In a robot mop one small gear motor raises two mops together. This shaft carries its torque to a lever on each side.

Measure from the motor's middle. The motor has a hollow hexagon output, 6.4 mm across flats and 18 mm long, which the shaft passes through. The levers sit at 61.5 mm on each side. Their hubs reach from 52.5 to 70.5 mm, and have hexagonal bores with 6.38 mm across flats at the tightest place, where they are glued to the shaft so that they cannot slide along it. The hubs also form the bearing journals, so the shaft itself runs in no bearing.

Each lever is 30 mm long and lifts 10.7 N. The motor can stall at 1.5 N m, perhaps with one mop jammed. Both mops should rise evenly. The air is damp.

Motor and levers all have hexagonal bores, so the shaft can be one straight hexagon bar, 6.35 mm across flats. It needs no flats, splines or pins, and it can be pushed through the motor before the levers go on.

It is sawn to 141 mm from bright free-cutting steel, so its ends lie flush with the lever hubs at 70.5 mm. The drawn surface is accurate enough for the bores; the cut ends are deburred by tumbling, and zinc plating protects it from damp.

Each side normally carries 10.7 × 30 = 320 N mm. Over the 43.5 mm between motor and lever hub that twists the bar by less than 0.1°, so the mops rise together. If one mop jams, the full 1.5 N m gives 1,500 / (0.188 × 6.35³) = 31 MPa in torsion, far below what the steel bears.

The part in build123d (millimetres):

```python
"""Rocker shaft."""

import math
from build123d import *

DRAFT = 0.6
RADIUS = 175
HEX = 6.35
ROCKER_L = 141


def polar(r, angle, about=(0, 0)):
    return about[0] + r * math.cos(math.radians(angle)), about[1] + r * math.sin(math.radians(angle))


def outline(*corners):
    """A polygon; a third number rounds that corner, with an arc if it is below RADIUS, and otherwise with a parabola."""
    if sum(a[0] * b[1] - a[1] * b[0] for a, b in zip(corners, corners[1:] + corners[:1])) < 0:
        corners = corners[::-1]
    points, runs = [Vector(c[0], c[1]) for c in corners], []
    for k, corner in enumerate(corners):
        here = points[k]
        back, on = (points[k - 1] - here).normalized(), (points[(k + 1) % len(points)] - here).normalized()
        if len(corner) > 2 and corner[2]:
            half = math.radians(back.get_angle(on)) / 2
            leg, sag = corner[2] / math.tan(half), corner[2] / math.sin(half) - corner[2]
            runs.append([here + back * leg, here + (back + on).normalized() * sag * (corner[2] < RADIUS), here + on * leg])
        else:
            runs.append([here])
    edges = []
    for corner, run, following in zip(corners, runs, runs[1:] + runs[:1]):
        if len(run) > 1:
            edges.append(Edge.make_three_point_arc(*run) if corner[2] < RADIUS else Edge.make_bezier(*run))
        if (following[0] - run[-1]).length > 1e-6:
            edges.append(Edge.make_line(run[-1], following[0]))
    return upward(Face(Wire(edges)))


def upward(face):
    return face if face.normal_at().Z > 0 else -face


def hexagon(across):
    return outline(*[polar(across / math.sqrt(3), 60 * k) for k in range(6)])


def drafted(face, z0, z1, draft=DRAFT, on=Plane.XY):
    """The face drawn from z0 to z1, narrowing on the way."""
    rise = Vector(0, 0, abs(z1 - z0))
    solid = Solid.extrude_taper(face, rise, draft) if draft else Solid.extrude(face, rise)
    return on * Pos(0, 0, z0) * (solid if z1 > z0 else solid.mirror(Plane.XY))


def pad(faces, z0, z1, draft=DRAFT, on=Plane.XY, mode=Mode.ADD):
    add([drafted(face, z0, z1, draft, on) for face in (faces if isinstance(faces, list) else [faces])], mode=mode)


with BuildPart() as shaft:
    pad(hexagon(HEX), -ROCKER_L / 2, ROCKER_L / 2, 0)

result = shaft.part
```
